To keep sun and rain off the sealed ceiling of an outdoor cabinet, a cap is needed over a body of 900 × 1200 mm, 500 times a year. Heights are from the body's top: the ceiling lid, 906 × 1206 mm, has its upper face at 1.5 mm and its skirt's edge at −14.5 mm, a vent hood on the rear wall reaches up to −36.5 mm, and the cap rests at 80.5 mm on four 24 mm posts, 857 mm apart across and 920 mm along, each with an M12 bolt and a 28 mm sealing washer, or an eye bolt for the crane. Separate gables close its left and right ends and two stiffeners run across under it; a storm may lift it with 1.0 kPa.

A single 1.5 mm galvanised sheet covers the body, laser cut, folded, and coated after welding. All four bends run across the cabinet, so they are plain folds, and the gables close the ends.

- **Top:** it lies flat on the four posts, which leaves 79 mm of air above the ceiling lid. The sun heats the cap and not the lid.
- **Front and rear:** a slope, 95 mm long in plan and falling 58 mm, leads to an upright eave of 52 mm. These folds also stiffen the sheet's edges.
- **Eaves:** they stand 12 mm outside the walls and end 28 mm below the body's top. That is 13.5 mm lower than the lid's skirt, so rain can't drive straight at the joint, and 8.5 mm above the vent hood.
- **Holes:** four of 13.5 mm, well covered by the 28 mm washers.

The storm lifts with 1.0 kPa × 0.924 × 1.224 m = 1.13 kN, or 0.28 kN a bolt. The crane's upward pull goes from eye bolt to post and bypasses the sheet.

The model, in CadQuery:

```python
"""Roof. z = 0 is the eaves' lower edge, 28 mm below the body's top; EAVE_Z and ROOF_TOP are heights from the ground."""

import math
import cadquery as cq

CLEARANCE = {3: 3.4, 4: 4.5, 4.2: 4.5, 4.8: 5.2, 5: 5.5, 6: 6.6, 10: 11, 12: 13.5}
T = 1.5
WIDTH = 900
DEPTH = 1200
TUBE = 40
WALL_X = WIDTH / 2 - T  # inner face of the side walls
FRAME_X = WALL_X - TUBE / 2
EAVE, EAVE_Z, EAVE_H, ROOF_TOP, ROOF_SLOPE = 12, 2112, 52, 2222, 95
ROOF_POSTS = 920
SIDES = (-1, 1)


def roof_posts():
    return [(a * FRAME_X, b * ROOF_POSTS / 2) for a in SIDES for b in SIDES]


def roof_line(inset):
    half, top = DEPTH / 2 + EAVE, ROOF_TOP - EAVE_Z
    rise = math.atan2(top - EAVE_H, ROOF_SLOPE)
    rear = [
        (half - inset, 0),
        (half - inset, EAVE_H - inset * math.tan(math.pi / 4 - rise / 2)),
        (half - ROOF_SLOPE - inset * math.tan(rise / 2), top - inset),
    ]
    return rear + [(-y, z) for y, z in reversed(rear)]


def roof_block(inset, r):
    """Solid under the roof line, with its upper corners rounded."""
    return (
        cq.Workplane("YZ", origin=(-WIDTH / 2 - EAVE, 0, 0))
        .polyline(roof_line(inset))
        .close()
        .extrude(WIDTH + 2 * EAVE)
        .edges("|X")
        .edges("not <Z")
        .fillet(r)
    )


holes = (
    cq.Workplane("XY", origin=(0, 0, ROOF_TOP - EAVE_Z))
    .pushPoints(roof_posts())
    .circle(CLEARANCE[12] / 2)
    .extrude(-T)
)

roof = roof_block(0, 2 * T).cut(roof_block(T, T)).cut(holes)

result = roof
```
